We need the winding key for a clockwork toy for children of three and over. It stays on the toy for good.

Measure from the torso's back face, along the winding shaft. The shaft is 1.5 mm steel, knurled from 6.2 to 12.75 mm and ending at 13.0 mm. A cam turns below it: its rear face is at 5.0 mm, and it comes up to 3.5 mm below the shaft's axis. The key must pass over the cam all the way round. Nothing limits it to the rear.

Small fingers must get a good hold. They apply up to 60 N·mm, in either direction. The key is glossy, in the body colour. The shaft's end should not show. Quantity: 500,000 a year.

Two round loops give finger and thumb a hold. They are 8.2 mm across with centres 9.6 mm apart, so 60 N·mm takes 60 / 9.6 = 6.3 N from each finger. Overall the key is 17.8 mm wide and 1.8 mm thick, with edges rounded to 0.35 mm. The loops' holes are 3.7 mm, too small for a fingertip.

The blade starts 6.2 mm behind the torso and so clears the cam by 1.2 mm.

The material is ABS, for gloss and colour. The mould parts on the blade's middle plane, and a slide forms the bore. A 3.4 mm stem runs through the blade around the shaft. Its 1.48 mm bore is 7 mm deep and grips the whole knurl, with 0.96 mm of wall around it. The stem goes on 1.6 mm past the bore and ends round, which hides the steel.

CAD program (OpenSCAD, mm):

```openscad
// Key. Its stem runs along +y, to the rear. The origin is on the shaft's axis, 6.2 mm behind the torso's back face;
// KEY_Y and ARBOR_Y are measured from the torso's seam, 6.2 mm in front of that face.

$fn = 96;

PLAY = 0.2;  // the stem starts so far in front of the blade
GRIP = 0.02;  // interference of the bore on the plain shaft, on the diameter; the crests of the knurl stand about 0.08 larger
LEAD_IN = 0.25;
EDGE = 0.35;
KEY_Y = 12.4;
KEY_T = 1.8;
KEY_STEM_D = 3.4;
KEY_STEM_L = 8.4;
LOOP_Y = 6.2;
LOOP_Z = 4.8;
LOOP_D = 8.2;
LOOP_HOLE_D = 3.7;
SHAFT_D = 1.5;
ARBOR_Y = [-4.9, 19.2];

STEM_ROUND = 1.2;
STEP = 7.5;  // angle between the facets of a fillet
eps = 0.01;

function polar(r, angle, centre = [0, 0]) = centre + r * [cos(angle), sin(angle)];

crest = polar(LOOP_D / 2, 105, [LOOP_Y, LOOP_Z]);
waist = polar(LOOP_D / 2, -60, [LOOP_Y, LOOP_Z]);

// The shoulder's arc leaves the loop tangentially at the crest and ends at [0, LOOP_Z].
chord = [0, LOOP_Z] - crest;
shoulder_r = -(chord * chord) / (2 * chord * polar(1, 105));
shoulder_c = polar(-shoulder_r, 105, crest);
shoulder_end = atan2(LOOP_Z - shoulder_c[1], -shoulder_c[0]);

// The room of a hole that goes down from z = 0, with a lead-in at its mouth.
module bore(d, depth, lead = LEAD_IN) {
    r = d / 2;
    rotate_extrude()
        polygon([[0, eps], [0, -depth], [r, -depth], [r, -lead], [r + lead, 0], [r + lead, eps]]);
}

// A plate of a convex outline, with rounded edges on both faces.
module rounded_plate() {
    hull()
        for (a = [0:STEP:90])
            linear_extrude(height = KEY_T - 2 * EDGE * (1 - sin(a)), center = true)
                offset(delta = -EDGE * (1 - cos(a)))
                    children();
}

// One loop with its shoulder.
module wing() {
    polygon(concat(
        [for (a = [-90:3:105]) polar(LOOP_D / 2, a, [LOOP_Y, LOOP_Z])],
        [for (i = [1:15]) polar(shoulder_r, 105 + (shoulder_end - 105) * i / 16, shoulder_c)],
        [[0, LOOP_Z], [0, LOOP_Z - LOOP_D / 2]]
    ));
}

// The room of a loop's hole, flared at both faces.
module loop_hole() {
    r = LOOP_HOLE_D / 2;
    flare = [for (a = [0:STEP:90]) [r + EDGE * (1 - cos(a)), KEY_T / 2 - EDGE * (1 - sin(a))]];
    half = concat(flare, [[r + EDGE, KEY_T / 2 + eps], [0, KEY_T / 2 + eps]]);
    rotate_extrude() {
        polygon(concat([[0, -eps], [r, -eps]], half));
        mirror([0, 1]) polygon(concat([[0, -eps], [r, -eps]], half));
    }
}

module blade() {
    rotate([90, 0, 90])
        difference() {
            union() {
                rounded_plate()
                    translate([0, -LOOP_Z]) square([waist[0], 2 * LOOP_Z]);
                for (side = [0, 1])
                    rounded_plate()
                        mirror([0, side]) wing();
            }
            for (z = [LOOP_Z, -LOOP_Z])
                translate([LOOP_Y, z, 0]) loop_hole();
        }
}

module stem() {
    r = KEY_STEM_D / 2;
    rotate([-90, 0, 0])
        rotate_extrude()
            polygon(concat(
                [[0, -PLAY], [r, -PLAY]],
                [for (a = [0:3:90]) polar(STEM_ROUND, a, [r - STEM_ROUND, KEY_STEM_L - STEM_ROUND])],
                [[0, KEY_STEM_L]]
            ));
}

difference() {
    union() {
        blade();
        stem();
    }
    translate([0, -PLAY, 0])
        rotate([90, 0, 0])
            bore(SHAFT_D - GRIP, ARBOR_Y[1] - KEY_Y + PLAY);
}
```
